Seven threaded fittings go on each spray pipe of a cleaning robot, 350 a year: six hold nozzles and one the inlet. The pipe is stainless 304, 14 mm across with a 1.5 mm wall, and has an 8 mm hole for each fitting, which is to be welded in. What screws in has a G1/8 male thread 7 mm long, set with sealant, and its shoulder lies 24 mm from the pipe's axis. Water reaches 5 bar.

A weld between a thick fitting and a thin pipe tends to burn the pipe, so the joint sets this shape. The neck is 7.9 mm across with a 5 mm bore, leaving a 1.45 mm wall that melts evenly with the pipe's 1.5 mm. It is turned from 304, the pipe's own grade.

The boss is 20 mm long. Its neck enters the pipe's bore by 1.5 mm, and 2 mm of neck shows outside for the torch. The hole centres the neck but has nothing to stop it, so a jig holds the boss square, with its top 24 mm from the pipe's axis, until it is tacked. A cone then widens to 14 mm, enough to leave 2.1 mm of metal round the G1/8 thread. The thread is 9 mm deep, 2 mm more than the nozzle needs, with 3 mm of drilled run-out for the tap. Where that run-out meets the cone the wall is still 1.2 mm. The boss is passivated after welding.

The model, in CadQuery:

```python
"""Spray boss. Welded into the tube; takes a nozzle or the inlet fitting, G1/8. z = 0 is the end in the tube."""

import cadquery as cq

LEAD_IN = 0.5
SPRAY_NECK_D = 8
SPRAY_BOSS_L = 20
SPRAY_BORE = 5
G18_D = 9.728
G18_DRILL = 8.8
G18_DEPTH = 9

neck, top = SPRAY_NECK_D - 0.1, SPRAY_BOSS_L
floor = top - G18_DEPTH - 3

# Half section about z, from (diameter, z) corners
corners = [
    (SPRAY_BORE, 0),
    (neck - 2 * 0.3, 0),
    (neck, 0.3),
    (neck, 5),
    (14, 10),
    (14, top - LEAD_IN),
    (14 - 2 * LEAD_IN, top),
    (G18_D, top),
    (G18_D, top - G18_DEPTH),
    (G18_DRILL, top - G18_DEPTH),
    (G18_DRILL, floor),
    (SPRAY_BORE, floor - 0.3 * (G18_DRILL - SPRAY_BORE)),
]

result = (
    cq.Workplane("XZ")
    .polyline([(d / 2, z) for d, z in corners])
    .close()
    .revolve(360, (0, 0, 0), (0, 1, 0))
)
```
